A gas spring of 250 N raises the control arm of a walk-behind truck, and its lower eye needs a pivot. The eye is 6 mm thick with an 8.1 mm bore, midway between two fixed cheeks whose outer faces are 105 mm apart. From each side of the eye a steel sleeve with an 8.1 mm bore runs out through the cheek. The sleeves also stop the arm, and carry that force themselves. A 1.6 mm washer lies on each cheek's outer face to keep the sleeve in. The pivot must hold these washers on and come out with hand tools when the spring is changed. The arm swings 85° many times a day. Make 200 a year.

The sleeves hold the pin almost up to the eye, where its shear is small: 125 N on each side over 50 mm², about 2.5 MPa. But they reach in from the cheeks with some play, so the pin bends too. If it bore the whole load alone over the full 105 mm, 250 × 105 / 4 = 6,560 N mm on a section modulus of 50 mm³ would give about 130 MPa, and C45 yields at 340 or more. The eye's bore sets the diameter at 8 mm, and strength doesn't matter further. Bright C45 bar is already round and smooth enough to turn in the eye, so only the ends are machined, and it is blackened against rust.

A groove for a DIN 471 circlip, 7.6 mm in diameter and 0.9 wide, lies outside each washer. The washers' outer faces are 108.2 mm apart and the grooves start 1.2 mm beyond them, so that the clips go on every time. Past each groove 2.5 mm remains to hold its clip, 2 mm of it at full diameter. That makes the pin 117.4 mm long. Both ends are chamfered, to find their way through two sleeves and an eye.

The washers may each be 0.2 mm thicker than 1.6, and the cheeks are welded on, to about 1 mm either way. Together they can reach 109.6 mm. Grooves only 0.2 mm beyond the washers would have their inner walls 108.6 mm apart, and the pin could be 1 mm too short between its clips. At 1.2 mm the walls are 110.6 mm apart, which leaves 1 mm to spare even then. The added play does no harm.

The model, in CadQuery:

```python
"""Strut foot pin."""

import cadquery as cq

CIRCLIPS = {8: (7.6, 0.8, 3.2, 1.5, 1.4), 12: (11.5, 1, 3.3, 1.8, 2.2), 16: (15.2, 1, 3.7, 2.2, 2.8), 25: (23.9, 1.2, 4.4, 3, 4.2)}  # DIN 471: groove, thickness, lug, back, gap
YOKE_T = 12
YOKE_GAP = 81
YOKE_HALF, WASHER_T = YOKE_GAP / 2 + YOKE_T, 1.6


def turned(profile):
    """A section of (diameter, z) corners, revolved about z."""
    return (
        cq.Workplane("XZ")
        .polyline([(d / 2, z) for d, z in profile])
        .close()
        .revolve(360, (0, 0), (0, 1))
    )


d = 8
half = YOKE_HALF + WASHER_T

groove, thick, *_ = CIRCLIPS[d]
near, far = half + 1.2, half + 1.3 + thick  # room for thick washers and the cheeks' welding error
end = [(0, far + 2.5), (d - 1, far + 2.5), (d, far + 2), (d, far), (groove, far), (groove, near), (d, near)]
pin = turned(end + [(dia, -z) for dia, z in reversed(end)])

result = pin
```
